Two of these arms, 600 a year, carry the front left and rear right motors of a quadcopter. Measured outward from the craft's centre along the arm, M3 screws clamp it between two plates at 13 mm and at 33 mm, the second 1.8 mm to the left; a key must pass up through it at 21.6 mm, and the motor sits at 117.5 mm on four M3 screws on a 16 mm circle, at 45 degrees to the arm, with a spinning 4 mm screw head under its shaft that reaches 0.9 mm below the arm's top. Three more arms meet it in a right-angled cross, a circuit board of 35 x 8.4 mm lies on top centred at 63.5 mm, the plates are set 5 mm apart, and a hard landing pushes up with 155 N at 139 mm and must not bend it. A TPU skid is stretched over the arm's nose, hooks into both its sides beside the motor's axis and is held by the two outer motor screws.

Landing strength decides this piece. I rout it from 5 mm 7075-T6, which fills the gap between the plates, and anodise it.

The waist is 10.2 mm wide, which leaves a flat top for the 8.4 mm board. A pocket in the underside, 4 mm deep, saves mass and leaves a 1 mm skin. At its inner end, 68 mm out, the modulus is about 32 mm³, so 155 N gives 155 x 71 / 32 = about 345 MPa, against a yield near 500.

The root tapers to a right angle and stops 0.02 mm short of the line midway to each neighbour, so four roots nest and hold each other straight. A window from about 17 to 27 mm lets the key through. The outer clamp hole lies off the centreline, which gives the arm its hand. The motor end has a 9.5 mm relief hole, a window in the nose and a notch in each side.

CAD program (CadQuery, mm):

```python
"""Mirrored arm."""

import math
import cadquery as cq

DIAGONAL = 235
MOTOR_R = DIAGONAL / 2
ARM_ANGLE = 45
ARM_T = 5
POST_X, POST_Y = 24.6, 22
M3_CLOSE = 3.1
LEAD_IN, EDGE_CHAMFER = 0.3, 0.4
ROOT_SCREW_R = 13  # the arm's inner screw
MOTOR_PCD = 16  # the 16 mm M3 motor pattern
MOTOR_RELIEF_D = 9.5
ARM_TIP = [(MOTOR_R + 5.2, -10.8, 1.2), (MOTOR_R + 0.5, 23.6, 35), (MOTOR_R + 22.5, -1.3, 2)]
ARM_ROOT = [(3, 0, 2.1), (5, -2, 2.1), (17, -6.1, -2)]  # the four roots nest with 0.04 between them and clock each other
ARM_EDGE = [*ARM_ROOT, (31, -3, 4.8), (49, -45.3, -40), (59, -7.2, -2), (63, -6.5, 1.5), (67, -7.1, -2), (81, -65.1, -60),
            (MOTOR_R - 6, -11, 1), (MOTOR_R - 1.8, -10.6, -2), (MOTOR_R + 0.3, -10.6, -2), *ARM_TIP]
ARM_WINDOW = [(MOTOR_R + 12.5, -3.6, 1.6), (MOTOR_R + 17.5, 0, 1.8)]
ROOT_WINDOW = [(19, 0, 1.7), (24.5, 0, 2.3)]  # a key reaches the stack screw through it
ARM_POCKET, ARM_SKIN = [(68, 0, 1.6), (82, -32.3, -30), (106.3, -7, 1.6)], 1


def corners(x, y):
    return [(x, y), (-x, y), (-x, -y), (x, -y)]


def polar(r, angle):
    return r * math.cos(math.radians(angle)), r * math.sin(math.radians(angle))


MOTOR_SCREWS = corners(*polar(MOTOR_PCD / 2, 45))
ARM_POST = polar(math.hypot(POST_X, POST_Y), math.degrees(math.atan2(POST_Y, POST_X)) - ARM_ANGLE)


def about_x(half):
    """A whole outline from its lower half."""
    return half + [(x, -y, r) for x, y, r in reversed(half) if y]


def belt_arcs(circles):
    """The arcs (centre, radius, first angle, sweep) of a belt round the circles; straights join them."""
    headings = [math.atan2(b[1] - a[1], b[0] - a[0]) - math.asin((b[2] - a[2]) / math.dist(a[:2], b[:2])) for a, b in zip(circles, circles[1:] + circles[:1])]
    arcs = []
    for k, (x, y, r) in enumerate(circles):
        side = math.copysign(1, r)
        sweep = side * (side * (headings[k] - headings[k - 1]) % math.tau)
        arcs.append(((x, y), abs(r), math.degrees(headings[k - 1]) - side * 90, math.degrees(sweep)))
    return arcs


def belt(circles):
    """The closed outline of such a belt."""
    outline = cq.Workplane("XY")
    for k, ((x, y), r, first, sweep) in enumerate(belt_arcs(circles)):
        start, middle, end = [(x + dx, y + dy) for dx, dy in (polar(r, first + part * sweep) for part in (0, 0.5, 1))]
        outline = outline.lineTo(*start) if k else outline.moveTo(*start)
        outline = outline.threePointArc(middle, end)
    return outline.close()


def make_arm():
    # seen from below, y is reversed
    below = cq.Workplane(cq.Plane(origin=(0, 0, 0), xDir=(1, 0, 0), normal=(0, 0, -1)))
    return (
        belt(about_x(ARM_EDGE))
        .extrude(ARM_T)
        .cut(belt(about_x(ARM_WINDOW)).extrude(ARM_T))
        .faces(">Z")
        .chamfer(EDGE_CHAMFER)
        .cut(belt(ROOT_WINDOW).extrude(ARM_T))
        .cut(belt(about_x(ARM_POCKET)).extrude(ARM_T - ARM_SKIN))
        .copyWorkplane(below)
        .pushPoints([(ROOT_SCREW_R, 0), (ARM_POST[0], -ARM_POST[1])])
        .cskHole(M3_CLOSE, M3_CLOSE + 2 * LEAD_IN, 90)
        .pushPoints([(MOTOR_R + x, y) for x, y in MOTOR_SCREWS])
        .hole(M3_CLOSE)
        .pushPoints([(MOTOR_R, 0)])
        .hole(MOTOR_RELIEF_D)
    )


result = make_arm().mirror("XZ")
```
